Two rollers in a tape-laying machine each hang in a yoke: a crossbar with a cheek at either end. One roller presses tape onto wafers, the other pinches a liner. The same cheek must serve all four ends. Positions are from the roller's axis and its middle.

- Bearing: 17 x 26 x 5 mm, lying from 202 to 207 mm out. Its inner ring is 20 mm across. The cheek holds the outer ring.
- Crossbar: 32 mm wide and 10 mm thick, its underside 35 mm above the axis. It has two holes for M4 x 16 screws, 207 mm out and 18 mm apart across the bar.
- Load: the pinch roller's 150 N, so 75 N upward on each cheek.
- Room: a fixed plate stands 215 mm out. The taped surface passes 25 mm below the press roller's axis. The pinch roller runs on a feed roller with a 40 mm silicone sleeve, whose axis lies 36.8 mm below its own. At one end this sleeve reaches 202 mm out.
- Clean room, with the wafer table at up to 80 °C.
- Yearly need: 80.

Bearing size, not strength, sets this part. I mill it from aluminium 6061-T6 plate as a plain block, 10 x 32 x 50 mm, and anodise it.

- **Bearing seat.** It is 5 mm deep and 0.015 mm under 26, so the outer ring is a press fit and lies flush with the inner face. Behind it a 22 mm hole leaves a 2 mm shoulder, which touches the outer ring and clears the inner one.
- **Thickness.** Ten millimetres gives 5 for the bearing and 5 for the shoulder, and leaves 3 mm to the fixed plate.
- **Height.** The block ends 15 mm below the axis. That leaves 2 mm under the seat and keeps the cheek 10 mm above the taped surface. The pinch roller sets this end: the feed sleeve's top is 36.8 - 20 = 16.8 mm below the axis, with no gap beside the cheek at one end. The cheek clears it by 1.8 mm in height; a block that ended 17 mm below the axis would overlap it by 0.2 mm and rub.
- **Stress.** The bearing pushes up on 26 x 5 = 130 mm² of the seat: 75 / 130 = 0.6 MPa.
- **Top.** Two M4 threads, 8.5 mm deep, take the crossbar's screws. They end 13.5 mm above the seat.

CAD program (CadQuery, mm):

```python
"""Yoke cheek.

The origin is a lower corner of the outer face, 212 mm from the roller's middle.
x points toward that middle, z up.
"""

import math
import cadquery as cq

THREAD_PITCH = 0.7  # M4

HOUSING_N7 = 0.015
ROLLER_BORE = 22
ROLLER_BEARING_D = 26
ROLLER_BEARING_W = 5
YOKE_CHEEK = (10, 32, 50)
ROLLER_AT = (16, 15)  # y, z of the roller axis; the feed sleeve's top lies 16.8 below it
SCREW_D, SCREW_LENGTH, SCREW_GRIP = 4, 16, 10
SCREW_INSET = 7

x, y, z = YOKE_CHEEK
tap_depth = SCREW_LENGTH - SCREW_GRIP + math.ceil(6 * THREAD_PITCH) / 2

result = (
    cq.Workplane("XY")
    .box(x, y, z, centered=False)
    # roller bearing seat and bore
    .faces(">X")
    .workplane(origin=(x, *ROLLER_AT))
    .cboreHole(ROLLER_BORE, ROLLER_BEARING_D - HOUSING_N7, ROLLER_BEARING_W)
    # tapped holes for the yoke screws
    .faces(">Z")
    .workplane(origin=(x / 2, y / 2, z))
    .rarray(1, y - 2 * SCREW_INSET, 1, 2)
    .hole(SCREW_D, tap_depth)
)
```
